Two rails carry the removable magazines of a microplate stacker above its moving carrier. Each must fit either side of the machine, and we use 800 a year.

Datum: middle of the rail's lower edge, on its centre plane; x along it, y outwards, z up, in mm.

- Deck: flat at z 0, M3 screws from below at x ±70.
- Tower walls: against the ends at x ±116, M3 screws at z 8 and 26.
- Magazine feet: stand at z 46, centred by 3 mm pins that project 8, at x -63 and 51.
- Lock: M3 shoulder screws at x -52.5 and 74.5, z 31, from outside.
- Scanner bracket: M4 at x -107 and -85, z 17, from outside.
- Room: collars inside reach y -3.2; the housing starts at y 3.

Two full magazines put 40 N on each rail. If someone lifts the stacker by a locked magazine, the lock screws pull up with 59 N.

The rail has to set the height and position of both magazines, so it is milled from 6061 to 232 x 46 x 6 mm and anodised.

There is 6.2 mm between the collars and the housing. I use 6 mm of it, because pins and M3 screws enter the edges: that leaves 1.5 mm of metal on each side of a 3 mm hole.

The locating pins are pressed 10 mm deep into holes reamed 0.02 mm under size. With 8 mm standing out, more than half of each pin is held. The threads for the deck are 8 mm deep and those for the tower walls 10 mm. The 59 N pull can fall almost wholly on the nearer deck screw, which is little for an M3 thread.

The holes for the lock and the scanner go right through. Screws can then enter from either face, and the same rail serves both sides of the stacker.

The model, in OpenSCAD:

```openscad
// Side rail.

$fn = 96;

CORE = 2.5;  // M3 tap drill
PRESS = 0.02;  // a dowel's hole is reamed this much under
BAY = 116;
WALL_T = 6;
SIDE_H = 46;
STACK_X = 57;
SIDE_SCREWS = [-70, 70];
WALL_SCREWS = [8, 26];
SCANNER_HOLES = [[-107, 17], [-85, 17]];
LOCK_Z = 31;
LOCK_TRAVEL = 12;
LOCK_SPAN = 127;
STUD_X = 5;
LOCATOR_X = -6;
LOCATOR_SEAT = 10;
LOCK_X = STUD_X + LOCK_TRAVEL;
LOCK_SCREWS = [for (s = [-1, 1]) LOCK_X - LOCK_TRAVEL / 2 + s * LOCK_SPAN / 2];
SIDES = [-1, 1];
eps = 0.01;

// Drilled down from the origin, open at the top.
module hole(d, depth) {
    translate([0, 0, -depth])
        cylinder(d = d, h = depth + eps);
}

// Blind M3 thread, with the tap drill's run-out.
module tapped(depth) {
    hole(CORE, depth + 3 / 2);
    hole(3, depth);
}

difference() {
    translate([-BAY, -WALL_T / 2, 0])
        cube([2 * BAY, WALL_T, SIDE_H]);

    for (x = LOCK_SCREWS)
        translate([x, -WALL_T / 2, LOCK_Z])
            rotate([90, 0, 0])
                hole(3, WALL_T + eps);

    for (p = SCANNER_HOLES)
        translate([p[0], -WALL_T / 2, p[1]])
            rotate([90, 0, 0])
                hole(4, WALL_T + eps);

    // Locator dowels
    for (s = SIDES)
        translate([s * STACK_X + LOCATOR_X, 0, SIDE_H]) {
            hole(2.8, LOCATOR_SEAT + 2);
            hole(3 - PRESS, LOCATOR_SEAT);
        }

    for (x = SIDE_SCREWS)
        translate([x, 0, 0])
            rotate([180, 0, 0])
                tapped(8);

    for (s = SIDES, z = WALL_SCREWS)
        translate([s * BAY, 0, z])
            rotate([0, s * 90, 0])
                tapped(10);
}
```
